Liquid is handled above this floor and electronics sit below it, so a 100 mL spill must not get through or run off the back. Measure x from mid-width, y to the rear and z up from the bench, in mm.
- Side walls, welded on: inner faces x ±298. Floor top: z 285.
- Front cover: 4.2 screws at x ±230, z 265, against a face at y -208, set 1.5 sideways.
- Upright deck plate, rear face y -70: M4 screws from the front at x -235, 100, 235, z 299.
- Two pump motors, 42 square, pass through the deck at x ±180, z 321. Their screw heads, 6 across, lie behind it, 27 to either side.
- A screen housing, 282 wide and central, rises through the floor from the front; at floor level its back is at y -136.

We build 300 a year. A kerb bonded on later closes the front.

A spill can escape at the walls, at the back and round the screen housing. The walls get a tight weld, which suits 2 mm steel DC01, laser-cut, bent and powder-coated.

At the back a flange rises 22 behind the deck and carries its clinch nuts. The motors need openings in it, but these begin at z 298, so 13 mm of upstand remains. Each is a notch 66 wide, open at the top and 2 clear below the motor.

At the front a second flange goes down 35, to z 250, for the cover's screws. Its holes are slots of 7.5 x 4.5 for the sideways setting.

The notch for the screen housing is 288 wide and reaches back to y -131. That leaves 3 at each side and 5 behind, and the kerb closes this edge. The notch also parts the front flange into two.

The part in CadQuery (millimetres):

```python
"""Bay floor."""

import cadquery as cq

SEAM = 285
RECESS_HALF = 136
T = 2
INNER = 298
PAN_FRONT = -208
DECK_Y = -75
DECK_T = 5
CLINCH = 5.4
PUMPS = [(-180, 321), (-52, 458), (180, 321)]
SIDES = (-1, 1)

FRONT_HOLES = [(i * 230, 181 + j * 84) for i in SIDES for j in SIDES]
DECK_HOLES = [(x, z) for x in (-235, 100, 235) for z in (299, 648)]

rear = DECK_Y + DECK_T

# Sheet of thickness T, bent with inside radius T
floor = (
    cq.Workplane("YZ")
    .moveTo(PAN_FRONT, 250)
    .lineTo(PAN_FRONT, SEAM - 2 * T)
    .tangentArcPoint((2 * T, 2 * T))
    .lineTo(rear - T, SEAM)
    .tangentArcPoint((T, T))
    .lineTo(rear, 307)
    .lineTo(rear + T, 307)
    .lineTo(rear + T, SEAM + T)
    .tangentArcPoint((-2 * T, -2 * T))
    .lineTo(PAN_FRONT + 2 * T, SEAM - T)
    .tangentArcPoint((-T, -T))
    .lineTo(PAN_FRONT + T, 250)
    .close()
    .extrude(INNER, both=True)
)

recess = (
    cq.Workplane("XY", origin=(0, (-260 - 131) / 2, 240))
    .rect(2 * (RECESS_HALF + 8), 260 - 131)
    .extrude(SEAM - 240)
    .edges("|Z")
    .fillet(10)
)

pumps = (
    cq.Workplane("XZ", origin=(0, rear + T, 0))
    .pushPoints(PUMPS[::2])
    .rect(66, 46)
    .extrude(T)
    .edges("|Y")
    .fillet(3)
)

front_slots = (
    cq.Workplane("XZ", origin=(0, PAN_FRONT + T, 0))
    .pushPoints(FRONT_HOLES)
    .slot2D(4.5 + 3, 4.5)
    .extrude(T)
)

deck_holes = (
    cq.Workplane("XZ", origin=(0, rear + T, 0))
    .pushPoints(DECK_HOLES)
    .circle(CLINCH / 2)
    .extrude(T)
)

result = floor.cut(recess).cut(pumps).cut(front_slots).cut(deck_holes)
```
